Each eye of a robot head needs a round shell over its two cameras; sizes are from the eye's centre. The lenses, 14 mm across, sit 8.5 above and below with their faces 16.2 ahead, on a carrier 37.8 wide whose front is 9 ahead; two M2 screws come through it from behind, 15 to each side, and reach 3 mm further. The carrier's 9 mm wide foot leaves through the underside, where a fixed 2.5 mm pin, 10.2 behind the centre and up to 19 below it, should end the turn just past 30° each way with 13 N. A shaft's end stands 24 beside the centre, and ribbons leave to the rear. A reflective home switch, 20.8 below the centre, 13 toward the head's middle and 9.3 behind, looks up for the shell's rear edge. Ten shells a year.

The shaft's end at 24 mm sets the size: a 47 mm ball leaves 0.5 mm. The shell has undercuts, several openings and bosses inside, and ten a year would never repay a mould, so it is printed in PA12 powder with a 1.8 mm wall and tumbled smooth.

The front is cut flat 16.7 mm ahead, so both lenses lie 0.5 mm behind it. Their openings are 14.5 mm, with a 2.5 mm web between them. The back is open, with a 39 mm mouth that slips over the 37.8 mm carrier. Its edge lies 11 mm behind the centre, so it passes over the home switch at about 8° of turn; the nylon stays white to reflect.

Two tapered bosses reach back to the carrier's face. Threads in nylon would wear, so each has a 3 mm hole for a heat-set M2 insert. The bosses narrow by only 5° toward the front: at 15° they would leave 1.0 mm round the far end of a 3 mm long insert and 0.7 mm at the hole's floor, which a hot insert can split. The 5° taper leaves at least 1.4 mm and keeps the bosses inside the ball.

The slot for the foot also makes the stop. At 13.2 mm wide, its edge meets the pin when sin a = (6.6 − 1.25) / 10.2, which is 31.6°.

CAD program (CadQuery, mm):

```python
"""Eyeball."""

import math
import cadquery as cq

EYE_D, EYE_WALL, EYE_FLAT, EYE_BACK, EYE_MOUTH, EYE_SLOT = 47, 1.8, -16.7, 11, 39, 13.2
LENS_Z = 8.5
LENS_HOLE = 14.5
MOUNT_FRONT = -9
EYE_SCREW_X = 15


def make_eyeball():
    r = EYE_D / 2
    inner = r - EYE_WALL
    floor = EYE_FLAT + EYE_WALL
    screws = [(-EYE_SCREW_X, 0), (EYE_SCREW_X, 0)]

    eye = (
        cq.Workplane("XY")
        .moveTo(0, EYE_FLAT)
        .lineTo(math.sqrt(r**2 - EYE_FLAT**2), EYE_FLAT)
        .threePointArc((r, 0), (math.sqrt(r**2 - EYE_BACK**2), EYE_BACK))
        .lineTo(EYE_MOUTH / 2, EYE_BACK)
        .lineTo(EYE_MOUTH / 2, math.sqrt(inner**2 - (EYE_MOUTH / 2) ** 2))
        .threePointArc((inner, 0), (math.sqrt(inner**2 - floor**2), floor))
        .lineTo(0, floor)
        .close()
        .revolve(360, (0, 0, 0), (0, 1, 0))
        .faces("<Y")
        .edges()
        .fillet(2)
    )

    # bosses for two heat-set inserts
    mount = cq.Workplane("XZ", origin=(0, MOUNT_FRONT, 0))
    bosses = (
        mount.pushPoints(screws)
        .circle(3.3)
        .extrude(MOUNT_FRONT - EYE_FLAT - EYE_WALL + 0.3, taper=5)  # enough to stay inside the ball, and it leaves 1.4 round the inserts' holes
    )
    eye = eye.union(bosses)
    eye = eye.cut(mount.pushPoints(screws).circle(3 / 2).extrude(4.2))

    lenses = (
        cq.Workplane("XZ", origin=(0, EYE_FLAT, 0))
        .pushPoints([(0, -LENS_Z), (0, LENS_Z)])
        .circle(LENS_HOLE / 2)
        .extrude(-5)
    )
    eye = eye.cut(lenses)

    # the slot for the carrier's foot; its edges meet the stop pin
    slot = (
        cq.Workplane("XY")
        .box(EYE_SLOT, r, r, centered=(True, False, False))
        .translate((0, MOUNT_FRONT - 0.5, 8 - 2 * r))
    )
    return eye.cut(slot)


result = make_eyeball()
```
